Payloads of up to 15 kg bolt to this part under a drone with four M5 screws on a 100 mm square, and it also houses their power socket, a round panel type for a 16 mm hole that needs 15 mm of depth behind a wall and faces the tail. It hangs on four M4 spacers on a 120 mm square about the same centre; above the face they stand on, the fuselage's belly lies at 54.5 mm on the centre line and at 56.8 mm 75 mm to either side. A hard landing is estimated to pull with 15 × 5.8 × 9.81 = 850 N; rain and spray reach it from -20 to +40 °C, water draining from the fuselage must get out, and the yearly need is 200.

The payload screws lie only 14 mm from the spacers, corner by corner. At 850 N each corner bends the sheet with 213 N × 14 mm = 3 N m, which is much for thin sheet. I take 1.21 mm of 5052-H32, to be proved in a drop test; it folds without cracking and stands the weather under paint.

One laser-cut blank with four walls folded up gives a tray of 156 × 150 mm. The belly above is lowest on its centre line, so the end walls are 55 mm high and the side walls 57 mm. These heights count from the underside, 1.21 mm below the face the spacers stand on, so the end walls stop 0.7 mm and the side walls 1 mm short of the skin and don't rub on it.

The M5 threads are clinch nuts in 6.4 mm holes, since the sheet is too thin to tap. The socket's 16.2 mm hole sits in the rear wall, 28 mm off centre and clear of the spacers.

The corners are relieved at the bends and left unwelded, with 0.4 mm between the walls above, and water drains there.

The part in CadQuery (millimetres):

```python
"""Belly box. z = 0 is its underside, 1.21 below the face the spacers stand on; the tail is toward +x."""

import cadquery as cq

CORNERS = [(-1, -1), (-1, 1), (1, 1), (1, -1)]
M4_CLEAR = 4.5
CLINCH_HOLE = {3: 4.2, 4: 5.4, 5: 6.4}
BELLY_POST_XY = 60
BELLY_HALF_L, BELLY_HALF_W, BELLY_T, BELLY_END_H, BELLY_SIDE_H, CORNER_GAP = 78, 75, 1.21, 55, 57, 0.4
PAYLOAD_XY, BELLY_PORT_Y, BELLY_PORT_H, PAYLOAD_SOCKET_HOLE = 50, -28, 26, 16.2
BOTTOM = (True, True, False)


def quadrants(x, y):
    return [(sx * x, sy * y) for sx, sy in CORNERS]


def bend_radius(thickness):
    return thickness if thickness < 3 else 1.25 * thickness


BELLY_POSTS = quadrants(BELLY_POST_XY, BELLY_POST_XY)


def channel(half_w, high, t, plane):
    """The section of a sheet that is bent up at both sides."""
    inner = bend_radius(t)
    outer = inner + t
    return (
        cq.Workplane(plane)
        .moveTo(-half_w, high)
        .lineTo(-half_w, outer)
        .tangentArcPoint((outer, -outer))
        .lineTo(half_w - outer, 0)
        .tangentArcPoint((outer, outer))
        .lineTo(half_w, high)
        .lineTo(half_w - t, high)
        .lineTo(half_w - t, outer)
        .tangentArcPoint((-inner, -inner))
        .lineTo(outer - half_w, t)
        .tangentArcPoint((-inner, inner))
        .lineTo(t - half_w, high)
        .close()
    )


def pan(half_l, half_w, end_h, side_h, t):
    """A sheet with four walls folded up. Above the corner reliefs each wall reaches to a small gap from the next."""
    ends = channel(half_l, end_h, t, "XZ").extrude(half_w - 3 * t, both=True)
    sides = channel(half_w, side_h, t, "YZ").extrude(half_l - 3 * t, both=True)
    end_walls = (
        cq.Workplane("XY", origin=(0, 0, 3 * t))
        .pushPoints([(half_l - t / 2, 0), (t / 2 - half_l, 0)])
        .box(t, 2 * (half_w - t - CORNER_GAP), end_h - 3 * t, centered=BOTTOM)
    )
    side_walls = (
        cq.Workplane("XY", origin=(0, 0, 3 * t))
        .pushPoints([(0, half_w - t / 2), (0, t / 2 - half_w)])
        .box(2 * (half_l - t), t, side_h - 3 * t, centered=BOTTOM)
    )
    return ends.union(sides).union(end_walls).union(side_walls)


blank = pan(BELLY_HALF_L, BELLY_HALF_W, BELLY_END_H, BELLY_SIDE_H, BELLY_T)
posts = cq.Workplane("XY").pushPoints(BELLY_POSTS).circle(M4_CLEAR / 2).extrude(BELLY_T)
payload_face = (  # payload face, 4 x M5
    cq.Workplane("XY")
    .pushPoints(quadrants(PAYLOAD_XY, PAYLOAD_XY))
    .circle(CLINCH_HOLE[5] / 2)
    .extrude(BELLY_T)
)
payload_socket = (  # payload socket
    cq.Workplane("YZ", origin=(BELLY_HALF_L, 0, 0))
    .moveTo(BELLY_PORT_Y, BELLY_PORT_H)
    .circle(PAYLOAD_SOCKET_HOLE / 2)
    .extrude(-BELLY_T)
)

result = blank.cut(posts).cut(payload_face).cut(payload_socket)
```
